This is the turning work face of a tilting rotary table, 600 a year. Heights are from the fixed ring seat it slides on, 102 to 150 mm in diameter.

- Below, on the axis: bearing 6006 (bore 30) from 5 to 18 mm, thrust bearing 51106 (bore 30) from 24.5 to 35.5, and an M30 × 1.5 nut from there to 47, where the room ends.
- A gear ring, bore 68 mm, is pressed on underneath. Four M5 screws on a 77 mm circle reach 12 mm up.
- Two clamps press down at 11 mm above the seat; their 4.5 mm lips reach in to 70.5 mm radius.
- A pointer 75.5 mm from the axis reads degrees.
- The top may be 45 mm up at most.
- It takes Morse 2 shanks (17.780 mm mouth, 0.05 per mm) and T-nuts for 14 mm slots (head 22 × 8, height 16), pulled to 25 kN.
- Drilling: 1,500 N within 60 mm of centre.

Face and spindle are one ductile iron casting, so seat, journal and gear spigot can be ground in one holding. The taper opens at the work face, so it is ground in a second holding, with the journal and seat set to run true.

The 29 mm thickness is a stack: an 11 mm flange carries the degree scale and the clamps' ledge, then come 9 mm of T-nut room and 9 mm of lip. At 25 kN each lip bends with about 12.5 kN × 3 mm / (22 × 9²/6 mm³) = 126 MPa, a third of the iron's yield. The four slots run out at the rim for milling and for loading T-nuts.

The M5 holes lie midway between slots, so their 14 mm threads can pass the slot floors. The gear's spigot is 68.05 mm for a press fit.

At the thread relief the spindle is 27.8 mm outside and about 14.8 mm inside, which leaves 430 mm². Drilling thrust stays inside the 75 mm seat radius, so it can't tip the platter.

The part in CadQuery (millimetres):

```python
"""Platter."""

from math import cos, dist, radians, sin, tan
import cadquery as cq

EDGE = 0.5  # broken edges
PLATTER_D, PLATTER_T, RIM_CHAMFER = 150, 29, 2.5
FLANGE_T, RIM_GROOVE_W, RIM_GROOVE_D = 11, 5, 140
SLOT_W, SLOT_HEAD_W, SLOT_HEAD_H, SLOT_END, SLOT_CHAMFER = 14.1, 24, 9, 36, 1  # T-slot 14 for M12 T-nuts; its floor lies on the flange, 18 down
RING_DS, RING_DEEP = (50, 75, 100, 125), 0.9
RECESS_D, RECESS_DEEP, RECESS_CHAMFER = 32, 5, 2.5
MT2_D, MT2_TAPER = 17.78, 0.05  # Morse taper 2 socket, ground in the platter
MT2_L, MT2_CLEAR = 63, 16
BACK_Z = -47
SPINDLE_D = 30
SPINDLE_END = BACK_Z
THRUST_Z = -24.5  # seat of the thrust bearing 51106
THRUST_H = 11  # height
NUT_Z = THRUST_Z - THRUST_H
SPINDLE_RELIEF_D, SPINDLE_RELIEF_Z = 27.8, (NUT_Z - 1, NUT_Z + 1.5)
WHEEL_BORE = 68
WHEEL_CIRCLE = 77
WHEEL_TAP = 14
SPIGOT_H = 4
WHEEL_TIGHT = 0.05  # the wheel is pressed on its spigot, so that it divides truly
TICK_W, TICK_DEEP = 0.17, 0.15
RIM_TICKS = [(n, 7 if n % 10 == 0 else 5.5 if n % 5 == 0 else 4) for n in range(360)]  # degrees
PITCH = {3: 0.5, 4: 0.7, 5: 0.8, 6: 1, 8: 1.25, 10: 1.5}


def polar(r, angle):
    return r * cos(radians(angle)), r * sin(radians(angle))


def chamfered(corners):
    """Corners (r, z) or (r, z, chamfer) as plain points."""
    points = []
    for n, (r, z, *size) in enumerate(corners):
        for other in (corners[n - 1], corners[(n + 1) % len(corners)]) if size else ():
            share = size[0] / dist((r, z), other[:2])
            points.append((r + (other[0] - r) * share, z + (other[1] - z) * share))
        if not size:
            points.append((r, z))
    return points


def turned(corners):
    return cq.Workplane("XZ").polyline(chamfered(corners)).close().revolve(360, (0, 0, 0), (0, 1, 0))


def drilled(d, depth, core=None, core_depth=None):
    """A blind hole down from z = 0; a tapped one goes on at its core size. It ends in the drill's point."""
    core, core_depth = core or d, core_depth or depth
    steps = [(d / 2, -depth), (core / 2, -depth)] if core != d else []
    return turned([(0, 0), (d / 2, 0), *steps, (core / 2, -core_depth), (0, -core_depth - core / 2 / tan(radians(70)))])


def tapped(d, depth):
    return drilled(d, depth, round(d - PITCH[d] + 0.01, 1), depth + 3 * PITCH[d])


def vee_ring(d, z, deep):
    return turned([(d / 2, z - deep), (d / 2 + deep, z), (d / 2 - deep, z)])


def ticks(d, z, way, scale):
    """V grooves on diameter d, from the edge at z."""
    grooves = []
    for angle, length in scale:
        groove = (
            cq.Workplane("XY", origin=(0, 0, z))
            .polyline([(d / 2 - TICK_DEEP, 0), (d / 2 + TICK_DEEP, -TICK_W), (d / 2 + TICK_DEEP, TICK_W)])
            .close()
            .extrude(way * length)
        )
        grooves.append(groove.rotate((0, 0, 0), (0, 0, 1), angle).val())
    return cq.Workplane(obj=cq.Compound.makeCompound(grooves))


def slot_outline(width, z):
    return cq.Workplane("XY", origin=(PLATTER_D / 2, 0, z)).slot2D(PLATTER_D - 2 * SLOT_END + width, width)


WHEEL_HOLES = [polar(WHEEL_CIRCLE / 2, 45 + 90 * n) for n in range(4)]
SOCKET_TOP, SPIGOT_D = PLATTER_T - RECESS_DEEP, WHEEL_BORE + WHEEL_TIGHT
SOCKET = [(MT2_D / 2, SOCKET_TOP), ((MT2_D - MT2_TAPER * MT2_L) / 2, SOCKET_TOP - MT2_L)]
PLATTER = [(MT2_CLEAR / 2, SPINDLE_END), (SPINDLE_D / 2, SPINDLE_END, 1), (SPINDLE_D / 2, SPINDLE_RELIEF_Z[0]),
           *[(SPINDLE_RELIEF_D / 2, z) for z in SPINDLE_RELIEF_Z], (SPINDLE_D / 2, SPINDLE_RELIEF_Z[1]),
           (SPINDLE_D / 2, -SPIGOT_H), (SPIGOT_D / 2, -SPIGOT_H, EDGE), (SPIGOT_D / 2, 0), (PLATTER_D / 2, 0, EDGE),
           (PLATTER_D / 2, FLANGE_T), (RIM_GROOVE_D / 2, FLANGE_T), (RIM_GROOVE_D / 2, FLANGE_T + RIM_GROOVE_W), (PLATTER_D / 2, FLANGE_T + RIM_GROOVE_W),
           (PLATTER_D / 2, PLATTER_T, RIM_CHAMFER), (RECESS_D / 2, PLATTER_T, RECESS_CHAMFER), (RECESS_D / 2, SOCKET_TOP),
           *SOCKET, (MT2_CLEAR / 2, SOCKET_TOP - MT2_L)]

slot = (
    slot_outline(SLOT_HEAD_W, FLANGE_T).extrude(SLOT_HEAD_H)
    .union(slot_outline(SLOT_W, FLANGE_T).extrude(PLATTER_T))
    .union(slot_outline(SLOT_W, PLATTER_T - SLOT_CHAMFER).extrude(2 * SLOT_CHAMFER, taper=-45))
)

platter = turned(PLATTER)
for d in RING_DS:
    platter = platter.cut(vee_ring(d, PLATTER_T, RING_DEEP))
for n in range(4):
    platter = platter.cut(slot.rotate((0, 0, 0), (0, 0, 1), 90 * n))
wheel_hole = tapped(5, WHEEL_TAP).rotate((0, 0, 0), (1, 0, 0), 180)
for x, y in WHEEL_HOLES:
    platter = platter.cut(wheel_hole.translate((x, y, 0)))
platter = platter.cut(ticks(PLATTER_D, 0, 1, RIM_TICKS))

result = platter
```
